Needed: the core of a rubber-tyred wheel that throws table tennis balls, 16,000 a year.

Measured from the wheel's middle plane, z toward the motor, mm:
- It fits a brass bush, 6 across, from z -7.5 to +5.5, with a flat 2.4 from the axis over the outer 5 and an M2.5 thread in the outer end. An M2.5 x 5 screw holds it; dealers must be able to change it.
- The finished wheel is 52 across and 14 wide, with soft rubber cured onto this piece. The tread needs about 6 of depth.
- The casing leaves room from z -15.5 to +10.
- 15,000 rpm; a ball presses on the tread with up to 24 N; torque 6 mN m.
- The rubber must not creep off or swell outward at speed.

At 15,000 rpm the 6 mm tread pulls outward on its support with about 0.4 MPa. The core has to stay round under that and survive the heat of curing, so it is moulded in glass-filled nylon, PA6-GF30.

The rim is 40 across and 12 wide, nearly the tyre's full width, to support its shoulders. A 2 mm web joins it to the boss. Twelve 3 mm holes through the web, at 15.2 radius, let rubber flow from side to side and lock itself in, so the bond doesn't work alone.

The boss reaches z -9, where a 1.5 mm floor with a 2.7 hole takes the screw head and leaves 3.5 mm of thread engaged. The bore has a flat for drive and widens slightly toward the motor. The screw thus draws the bush's end into the narrow end and centres the wheel. A 45° lead-in starts the fit.

The model, in FreeCAD:

```python
"""Wheel hub. It slides onto the bush's flat and is held by one screw, so that a worn wheel comes off and bares the motor's screws."""

import math

import FreeCAD as App
import Part
from FreeCAD import Vector

DRAFT = 0.6
HUB_D, HUB_W, HUB_WALL, KEY_D, KEY_R, KEYS = 40, 12, 2, 3, 15.2, 12  # the rim holds the tyre's shoulders in at speed; the rubber closes round it through the key holes
BUSH_D = 6
BUSH_Z = -7.5
BUSH_FLAT = 2.4
BUSH_FLAT_L = 5
BUSH_FLOOR = 1.5


def poly(*corners):
    """A closed outline."""
    return Part.Face(Part.makePolygon([*corners, corners[0]]))


def turned(*profile):
    """A profile in (r, z), turned about z."""
    face = poly(*[Vector(r, 0, z) for r, z in profile])
    return face.revolve(Vector(0, 0, 0), Vector(0, 0, 1), 360)


def drafted_disc(d, start, end, draft):
    """A round prism from height start up to end. It narrows by the draft."""
    height = end - start
    return Part.makeCone(d / 2, d / 2 - height * math.tan(math.radians(draft)), height, Vector(0, 0, start))


rim, half, web, boss, end = HUB_D / 2, HUB_W / 2, HUB_WALL / 2, BUSH_D / 2 + 1.6, BUSH_Z - BUSH_FLOOR
hub = turned((0, end), (boss, end), (boss + 0.1, -web), (rim - HUB_WALL, -web), (rim - HUB_WALL + 0.1, -half), (rim - 0.1, -half), (rim, -web),
             (rim - 0.1, half), (rim - HUB_WALL + 0.1, half), (rim - HUB_WALL, web), (boss + 0.1, web), (boss, 2.5), (0, 2.5))

key_hole = Part.makeCylinder(KEY_D / 2, HUB_W, Vector(KEY_R, 0, -half))
hub = hub.cut([key_hole.rotated(Vector(0, 0, 0), Vector(0, 0, 1), i * 360 / KEYS) for i in range(KEYS)])

key_top = BUSH_Z + BUSH_FLAT_L - 0.3
key_lean = (key_top - BUSH_Z) * math.tan(math.radians(DRAFT))
key = poly(Vector(-BUSH_D, BUSH_FLAT, BUSH_Z), Vector(-BUSH_D, BUSH_D, BUSH_Z),
           Vector(-BUSH_D, BUSH_D, key_top), Vector(-BUSH_D, BUSH_FLAT + key_lean, key_top)).extrude(Vector(2 * BUSH_D, 0, 0))
hub = hub.cut(drafted_disc(BUSH_D, BUSH_Z, half, -0.55).cut(key))
hub = hub.cut(Part.makeCylinder(2.7 / 2, BUSH_FLOOR, Vector(0, 0, end)))  # the screw draws the bush's end into the narrow end of the bore
hub = hub.cut(drafted_disc(BUSH_D, 2, half, -45))  # lead-in

result = hub.removeSplitter()
Part.show(result)
```
